Link between shoulder and elbow of a 12 kg robot arm. Datum: shoulder axis, z toward the elbow, x forward, y outward from the robot's middle plane.
- Shoulder gear unit: face at y = 114, body 151 mm reaching to y = 126, and inside it a 126 mm carrier, which turns against the link, reaching to y = 137; sixteen M8 threads in it on a 167 mm circle, grouped.
- Elbow gear unit at z = 614: face at y = 82, body 113 mm reaching to y = 94, and its 92 mm carrier to y = 98; twelve M5 on a 123 mm circle.
- Both units need closed grease rooms.
- A cable clamp sits on the outer side at (x -37, z 287), y = 161, on four M6, 68 x 50 mm.
- From z = 200 to 450 stay within 30 mm ahead of the line between the axes, to clear table edges.
- Peak torque 1,300 N m at the shoulder, 610 at the elbow. End buffers press with 45 kN at y = 66, 132 mm from the shoulder axis, and with 25 kN at y = 62, 92 mm from the elbow axis.
- Mass 15 kg at most. 3,000 a year.

The mass limit rules out iron, and the link should be a closed box for stiffness. I cast it in A356-T6 with a sand core, which no die casting could release.

The walls are 9 mm. At its slimmest the box is about 85 x 79 mm, with a section modulus near 55 cm³, so 1,300 N m gives about 25 MPa. A run into the shoulder's stop is worse: 45 kN at 132 mm is 5,900 N m, about 110 MPa even if all of it reached the slimmest part. A356-T6 yields at 165 MPa or more, so the box holds. Two 48 mm holes in the inner face carry the core and let the sand out.

The middle of the arm bows back some 35 mm behind the line of the axes and keeps the front clear. At the hub, the M8 screws pass from outside into the gear unit, with a lobe of metal for each group. The grease rooms are separate pockets that don't open into the hollow. A solid wedge on the inner face backs the shoulder's buffers, and a lug near the top meets the elbow's. I estimate 8 kg.

CAD program (CadQuery, mm):

```python
"""Lower arm."""

import math
import cadquery as cq


def polar(radius, angles, centre=(0, 0)):
    """Spots on a circle: at these angles, or so many evenly spaced."""
    angles = [360 * k / angles for k in range(angles)] if isinstance(angles, int) else angles
    return tuple((centre[0] + radius * math.cos(math.radians(a)), centre[1] + radius * math.sin(math.radians(a))) for a in angles)


def grid(du, dv, centre=(0, 0)):
    return tuple((centre[0] + i * du / 2, centre[1] + j * dv / 2) for i, j in ((1, 1), (-1, 1), (-1, -1), (1, -1)))


def oblong(u0, u1, v0, v1, radius=0):
    return [(u0, v0, radius), (u1, v0, radius), (u1, v1, radius), (u0, v1, radius)]


LOWER_ARM = 614
PITCH = {3: 0.5, 4: 0.7, 5: 0.8, 6: 1, 8: 1.25, 10: 1, 12: 1.75, 16: 2, 20: 1.5, 30: 1.5, 36: 1.5}  # M10 and M20 to M36 are the fine threads of plugs and glands
CLEAR = {3: 3.4, 4: 4.5, 5: 5.5, 6: 6.6, 8: 9, 10: 11, 16: 18}
COUNTERBORE = {3: 6, 4: 7.5, 5: 9.5, 6: 11, 8: 14}
STOCK = 3
DRAFT = 1.5
SLIP = 0.04
CASE_FLANGE = (76, 92)
CASE_END = 104
SHOULDER_BUFFER = (50, 28, 45, 66)  # length, width, height, y
ELBOW_BUFFER = (35, 35, 25, 62)
BUFFER_SCREWS = ((-9, 0), (9, 0))
# Stops: spot, facing, turn
SHOULDER_STOPS = ((40, -126), 24, 157), ((-69, -113), 145, -98)  # met at +157 and -98 degrees
ELBOW_STOPS = (polar(92, [234])[0], 144, -160), (polar(92, [264])[0], 354, 88)  # met at +160 and -88 degrees
HUB_ANGLES = [90 + way * a for way in (1, -1) for a in (48, 60, 72, 84, 112, 124, 152, 164)]
SHOULDER_BODY_D, SHOULDER_CARRIER_D, SHOULDER_CASE_SPOTS = 151, 126, polar(83.5, HUB_ANGLES)
ELBOW_BODY_D, ELBOW_CASE_SPOTS = 113, polar(61.5, 12, (0, LOWER_ARM))
SHOULDER_MOTOR_Y = 22
ARM_PARTING, ARM_WALL = 124, 9
ARM_ROWS = [(z, x0, x1, y0, y1, 6, ARM_PARTING) for z, x0, x1, y0, y1 in (
    (0, -80, 80, 100, 143), (60, -87, 70, 92, 152), (117, -85, 44, 85, 159), (170, -80, 23, 82, 161), (225, -77, 14, 82, 161),
    (335, -79, 6, 82, 161), (420, -81, 12, 82, 160), (475, -74, 21, 82, 158), (550, -63, 44, 84, 148), (LOWER_ARM, -58, 58, 86, 132))]
HUB_R, HUB_FACE, HUB_SCREW_Y = 87, 147, 141
HUB_SEAT_Y = SHOULDER_MOTOR_Y + CASE_FLANGE[1]
ELBOW_MOTOR_Y = -10
HEAD_R, HEAD_FACE, HEAD_LUGS = 68, 138, polar(64, (68, 165), (0, LOWER_ARM))
HEAD_SEAT_Y = ELBOW_MOTOR_Y + CASE_FLANGE[1]
CORE_HOLES, CORE_HOLE_D = ((-32, 232), (-35, 410)), 48
ARM_TAPS = ((-62, 268), (-62, 284), (-62, 300), (-10, 284), (-10, 300), (-10, 316), (-24, 284), (-48, 284))
CLAMP_AT = (-37, 287)
CLAMP_Y = 161
CLAMP_SCREWS = grid(68, 50, CLAMP_AT)
ARM_EARTH_AT = (CLAMP_AT[0] + 15, CLAMP_AT[1] + 6)  # under the clamp, between its bushes
HUB_TAPS = polar(46, (20, 200))
ZERO_PLATE, ZERO_PITCH = (26, 10, 2), 14
SHOULDER_ZERO = (53.5, (-52, 150), 0)
ARM_ZERO = (85, (-52, 476), 90)
ARM_HEAD = (0, LOWER_ARM)
ARM_GREASE = ((-24, 38), (2, LOWER_ARM + 30))
CENTRE = ((0, 0),)


def point(side, level, spot=(0, 0)):
    u, v = spot
    return {"X": (level, u, v), "Y": (u, level, v), "Z": (u, v, level)}[side[-1]]


def on(side, level, spot=(0, 0), turn=0):
    """A place whose z points to that side."""
    way = -1 if side[0] == "-" else 1
    plane = cq.Plane(point(side, level, spot), point(side, 0, (1, 0)), point(side, way))
    return cq.Location(plane) * cq.Location((0, 0, 0), (0, 0, 1), turn)


def swung(corners, angle, centre=(0, 0)):
    """Spots or corners, turned about the origin and then moved to the centre."""
    cos, sin = polar(1, [angle])[0]
    return [(centre[0] + u * cos - v * sin, centre[1] + u * sin + v * cos, *rest) for u, v, *rest in corners]


def corner_arcs(corners):
    """Start, middle and end of each rounded corner."""
    arcs = []
    for before, here, after in zip([corners[-1], *corners], corners, [*corners[1:], corners[0]]):
        p, radius = cq.Vector(here[0], here[1]), here[2]
        come = (p - cq.Vector(before[0], before[1])).normalized()
        go = (cq.Vector(after[0], after[1]) - p).normalized()
        half = math.acos(max(-1, min(1, come.dot(go)))) / 2
        leg = radius * math.tan(half)
        middle = p + (go - come).normalized() * (radius * (1 / math.cos(half) - 1)) if radius else p
        arcs.append([(q.x, q.y) for q in (p - come * leg, middle, p + go * leg)])
    return arcs


def outline(corners, y=0):
    """The closed wire through corners (x, z, radius) at this y."""
    arcs = corner_arcs(corners)
    sketch = cq.Workplane("XZ", origin=(0, y, 0)).moveTo(*arcs[-1][2])
    for start, middle, end in arcs:
        sketch = sketch.lineTo(*start)
        if start != end:
            sketch = sketch.threePointArc(middle, end)
    return sketch.close()


def pad(corners, start, end, draft=0):
    """Extrudes an outline from one y to another, with draft."""
    return outline(corners, start).extrude(start - end, taper=draft)


def spun(corners, *places):
    """Revolves corners (r, z) or (r, z, radius) about the z of each place."""
    solid = outline([(*c, 0)[:3] for c in corners]).revolve(360, (0, 0), (0, 1)).val()
    return cq.Workplane().newObject([solid.moved(place) for place in places])


def boss(spots, d, start, end, draft):
    """Round bosses, or bores, of diameter d at their start."""
    side, height = "+Y" if end > start else "-Y", abs(end - start)
    cone = cq.Solid.makeCone(d / 2, d / 2 - height * math.tan(math.radians(draft)), height)
    return cq.Workplane().newObject([cone.moved(on(side, start, spot, 17)) for spot in spots])


def tap_drill(d):
    return round(d - PITCH[d], 1)


def hole_section(d, depth, kind="drill"):
    """Half the section of a hole, downward from its mouth. A tapped hole is drilled 2.5 pitches deeper than its thread."""
    r = d / 2
    if kind == "tap":
        core, drilled = tap_drill(d) / 2, depth + 2.5 * PITCH[d]
        return [(0, 0), (r, 0), (r, -depth), (core, -depth), (core, -drilled), (0, -drilled - core * math.tan(math.radians(20)))]
    return [(0, 0), (r, 0), (r, -depth), (0, -depth - r * math.tan(math.radians(20)) * (kind != "counterbore"))]


def holes(side, spots, d, top, depth, kind="drill"):
    return spun(hole_section(d, depth, kind), *[on(side, top, spot, 11) for spot in spots])


def seat(spot, d, top, floor, lead=0):
    """A bored seat, open to -Y."""
    r, depth = d / 2, abs(top - floor)
    mouth = [(r + lead, 0), (r, -lead)] if lead else [(r, 0)]
    return spun([(0, 0), *mouth, (r, -depth), (0, -depth)], on("-Y", top, spot, 11))


def cross_section(z, x0, x1, y0, y1, power, mid, slope):
    """The outline across Z at z: x0 to x1 wide at y = mid, y0 to y1 high. power: 2 an ellipse, 6 nearly square. Both halves lean in by slope."""
    x, half, edges = (x0 + x1) / 2, (x1 - x0) / 2, []
    for high in (y1 - mid, y0 - mid):
        lean = min(slope * abs(high), 0.6 * half)
        turns = [k * math.pi / 400 for k in range(401)]
        rise = [abs(math.sin(t)) ** (2 / power) if 0 < k < 400 else 0 for k, t in enumerate(turns)]
        fine = [cq.Vector(x + (half - lean * r) * math.copysign(abs(math.cos(t)) ** (2 / power), math.cos(t)), mid + high * r, z) for t, r in zip(turns, rise)]
        run = [0]
        for a, b in zip(fine, fine[1:]):
            run.append(run[-1] + (b - a).Length)
        points = [fine[0]]
        for k in range(1, 12):
            s = run[-1] * k / 12
            i = sum(length <= s for length in run) - 1
            points.append(fine[i] + (fine[i + 1] - fine[i]) * ((s - run[i]) / (run[i + 1] - run[i])))
        points.append(fine[-1])
        ways = [cq.Vector(-lean, sign * high, 0).normalized() * (run[-1] / 12) for sign in (1, -1)]
        edges.append(cq.Edge.makeSpline(points, tangents=ways, parameters=list(range(13)), scale=False))
    return cq.Wire.assembleEdges(edges)


def even(rows, count):
    """Rows at even steps, on curves that pass through the given ones and never overshoot them."""
    steps = [math.hypot(b[0] - a[0], max(abs(v - u) for u, v in zip(a[1:5], b[1:5]))) for a, b in zip(rows, rows[1:])]
    rates = [[(v - u) / h for u, v in zip(a, b)] for a, b, h in zip(rows, rows[1:], steps)]
    slopes = [rates[0], *([2 * p * q / (p + q) if p * q > 0 else 0 for p, q in zip(a, b)] for a, b in zip(rates, rates[1:])), rates[-1]]
    out = []
    for i in range(count):
        s, k = i * sum(steps) / (count - 1), 0
        while k < len(steps) - 1 and s > steps[k]:
            s, k = s - steps[k], k + 1
        t, h = s / steps[k], steps[k]
        out.append([(1 + 2 * t) * (1 - t) ** 2 * a + t * (1 - t) ** 2 * h * p + t * t * (3 - 2 * t) * b + t * t * (t - 1) * h * q
                    for a, b, p, q in zip(rows[k], rows[k + 1], slopes[k], slopes[k + 1])])
    return out


def sculpted(rows, wall=0, draft=2.5):
    """A smooth loft along Z through rows (z, x0, x1, y0, y1, power, mid); with a wall, the room inside it."""
    rows = [(r[0], r[1] + wall, r[2] - wall, r[3] + wall, r[4] - wall, *r[5:]) for r in rows]
    slope = math.tan(math.radians(draft))
    return cq.Workplane(obj=cq.Solid.makeLoft([cross_section(*r, slope) for r in even(rows, 2 * len(rows))]))


def zero_screws(spot, turn):
    return polar(ZERO_PITCH / 2, (turn, turn + 180), spot)


def zero_seat(level, spot, turn):
    length, width = ZERO_PLATE[0] + 8, ZERO_PLATE[1] + 3
    size = (width, length) if turn else (length, width)
    corners = [(*corner, 3.5) for corner in grid(*size, spot)]
    return pad(corners, level, level - 10)


def at_face(stop, corners):
    """Corners that are measured out of a stop's face and along it, on the link that has the face."""
    spot, facing, _ = stop
    return swung(corners, facing, spot)


def at_buffer(stop, corners):
    """The same on the link that carries the buffer."""
    return swung(at_face(stop, corners), stop[2])


def buffer_places(stops, buffer):
    _, _, height, y = buffer
    return [on("-Y", y, at_buffer(stop, [(height, 0)])[0], stop[1] + stop[2]) * on("-X", 0) for stop in stops]


def buffer_seat(stop, buffer):
    length, width, height, y = buffer
    half, reach = length / 2 + 14, width / 2 + 0.5
    return pad(at_buffer(stop, oblong(-1, height, -half, half, 10.5)), y + reach, y - 1.2 * reach)


def lower_arm_outside():
    seat_y = HUB_SEAT_Y - STOCK
    part = sculpted(ARM_ROWS)
    # Scoops in which the harness swings, and the relief round the shoulder reducer
    part = (
        part
        .cut(spun([(0, HUB_FACE - 1), (40, HUB_FACE - 1, 20), (62, 175), (0, 175)], on("+Y", 0, (-16, 92), 100)))
        .cut(spun([(0, 143), (34, 143, 20), (56, 175), (0, 175)], on("+Y", 0, (2, 528), 10)))
        .cut(boss(CENTRE, 188, 70, seat_y, 3))
    )
    # Shoulder hub with a lobe for each group of screws
    hub = [(0, seat_y), (HUB_R - 0.5, seat_y), (HUB_R, ARM_PARTING), (HUB_R - 1, HUB_FACE, 4), (62, HUB_FACE, 3), (57, HUB_FACE + 5, 3), (0, HUB_FACE + 5)]
    part = part.union(spun(hub, on("+Y", 0, turn=-90)))
    for hand in (1, -1):
        for first, last in ((41, 91), (105, 131), (145, 171)):
            rim = polar(96, [90 + hand * (first + (last - first) * k / 3) for k in range(4)])
            lobe = [(*polar(72, [90 + hand * (first - 3)])[0], 0), (*rim[0], 5), (*rim[1], 40), (*rim[2], 40), (*rim[3], 5), (*polar(72, [90 + hand * (last + 3)])[0], 0)]
            part = part.union(pad(lobe, ARM_PARTING, HUB_FACE - 2.5, 2))
            part = part.union(pad(lobe, ARM_PARTING, seat_y, 2))
    # Elbow hub and clamp pad
    head = [(0, HEAD_SEAT_Y - STOCK), (HEAD_R - 0.5, HEAD_SEAT_Y - STOCK), (HEAD_R + 0.7, ARM_PARTING), (HEAD_R - 0.5, HEAD_FACE, 13), (0, HEAD_FACE)]
    clamp = oblong(CLAMP_AT[0] - 44, CLAMP_AT[0] + 44, CLAMP_AT[1] - 51, CLAMP_AT[1] + 51, 10)
    part = (
        part
        .union(spun(head, on("+Y", 0, ARM_HEAD, 90)))
        .union(boss(HEAD_LUGS, 20, ARM_PARTING, HEAD_FACE - 2, 3))
        .union(boss(HEAD_LUGS, 20, ARM_PARTING, 98, 3))
        .union(boss(ARM_GREASE[1:], 25, HEAD_FACE - 1, HEAD_FACE + 5, 10))
        .union(pad(clamp, ARM_PARTING, CLAMP_Y + STOCK, DRAFT))
        .union(pad(clamp, ARM_PARTING, ARM_PARTING - 16, 25))
    )
    # The wedge that backs the shoulder's buffers, and the lug that the elbow's meet
    ahead, behind = SHOULDER_STOPS
    _, width, height, y = SHOULDER_BUFFER
    back = height - 3.5
    wedge = [*at_buffer(ahead, [(back, 26, 3), (back, -27, 4)]), (-60, 172, 30), *at_buffer(behind, [(back, 26, 4), (back, -26, 3)])]
    part = part.union(pad(wedge, ARM_PARTING, y - width / 2, 1.2))
    behind, ahead = ELBOW_STOPS
    length, width, _, y = ELBOW_BUFFER
    half = length / 2
    lug = at_face(behind, [(0, 1 - half, 2), (0, half + 4, 4)]) + at_face(ahead, [(0, -half - 4, 4), (0, half - 1, 2)])
    return part.union(pad(swung(lug, 0, ARM_HEAD), ARM_PARTING - 20, y - width / 2, 1.2))


def lower_arm_room():
    rows = [(140, -82, 32, 84, 150, 4, ARM_PARTING), *((*r[:5], 4, r[6]) for r in ARM_ROWS[3:7]), (475, -74, 21, 82, 148, 4, 120), (535, -64, 38, 84, 141, 4, 115)]
    return sculpted(rows, ARM_WALL).union(boss(CORE_HOLES, CORE_HOLE_D + 1, 104, 50, 2))


def lower_arm_casting():
    """The outside, less the room inside it and the grease rooms."""
    return (
        lower_arm_outside()
        .cut(lower_arm_room())
        .cut(spun([(0, 100), (66, 100), (62, 136, 5), (0, 136)], on("+Y", 0)))
        .cut(spun([(0, 70), (54, 70), (49, 124, 12), (0, 124)], on("+Y", 0, ARM_HEAD)))
    )


part = lower_arm_casting()

# Shoulder face, pilot and carrier room
part = (
    part
    .cut(seat((0, 0), 192, HEAD_SEAT_Y, HUB_SEAT_Y))
    .cut(seat((0, 0), SHOULDER_BODY_D + SLIP, HUB_SEAT_Y, SHOULDER_MOTOR_Y + CASE_END + 1, 1))
    .cut(seat((0, 0), SHOULDER_CARRIER_D + 6, SHOULDER_MOTOR_Y + CASE_END + 1, 139))
)

# Elbow face and pilot
part = (
    part
    .cut(seat(ARM_HEAD, 142, HEAD_SEAT_Y - STOCK - 1, HEAD_SEAT_Y))
    .cut(seat(ARM_HEAD, ELBOW_BODY_D + SLIP, HEAD_SEAT_Y, ELBOW_MOTOR_Y + CASE_END + 1, 1))
)

# Buffer seats
for stop in SHOULDER_STOPS:
    part = part.cut(buffer_seat(stop, SHOULDER_BUFFER))

# Zero plate seats and screws
for level, spot, turn in (SHOULDER_ZERO, ARM_ZERO):
    part = part.cut(zero_seat(level, spot, turn))
    part = part.cut(holes("-Y", zero_screws(spot, turn), 3, level, 9, "tap"))

# Accessory screws
part = part.cut(holes("-Y", ARM_TAPS, 6, HEAD_SEAT_Y - 1, 18, "tap"))

# Shoulder screws and their heads
part = (
    part
    .cut(holes("+Y", SHOULDER_CASE_SPOTS, COUNTERBORE[8], 158, 158 - HUB_SCREW_Y, "counterbore"))
    .cut(holes("+Y", SHOULDER_CASE_SPOTS, CLEAR[8], HUB_SCREW_Y, HUB_SCREW_Y - HUB_SEAT_Y + 1))
)

# Clamp seat and screws, lug screws, hub screws and earth screw
part = (
    part
    .cut(pad(oblong(-105, 30, CLAMP_AT[1] - 54, CLAMP_AT[1] + 54, 11), CLAMP_Y, CLAMP_Y + STOCK + 1))
    .cut(holes("+Y", CLAMP_SCREWS, 6, CLAMP_Y, 13, "tap"))
    .cut(holes("+Y", HEAD_LUGS, 6, HEAD_FACE, 14, "tap"))
    .cut(holes("+Y", HUB_TAPS, 5, HUB_FACE + 5, 7, "tap"))
    .cut(holes("+Y", [ARM_EARTH_AT], 4, CLAMP_Y, 12, "tap"))
)

# Plug faces and grease ways of the shoulder and the elbow
part = (
    part
    .cut(holes("+Y", ARM_GREASE[:1], 16, HUB_FACE + 10, 7, "counterbore"))
    .cut(holes("+Y", ARM_GREASE[:1], 10, HUB_FACE + 3, 15, "tap"))
    .cut(holes("+Y", ARM_GREASE[1:], 16, HEAD_FACE + 6, 4, "counterbore"))
    .cut(holes("+Y", ARM_GREASE[1:], 10, HEAD_FACE + 2, 22, "tap"))
)

# Elbow case screws
part = part.cut(holes("-Y", ELBOW_CASE_SPOTS, 5, HEAD_SEAT_Y, 16, "tap"))

# Buffer screws
for place in buffer_places(SHOULDER_STOPS, SHOULDER_BUFFER):
    part = part.cut(spun(hole_section(6, 11, "tap"), *[place * on("+Z", 0, spot, 11) for spot in BUFFER_SCREWS]))

result = part
```
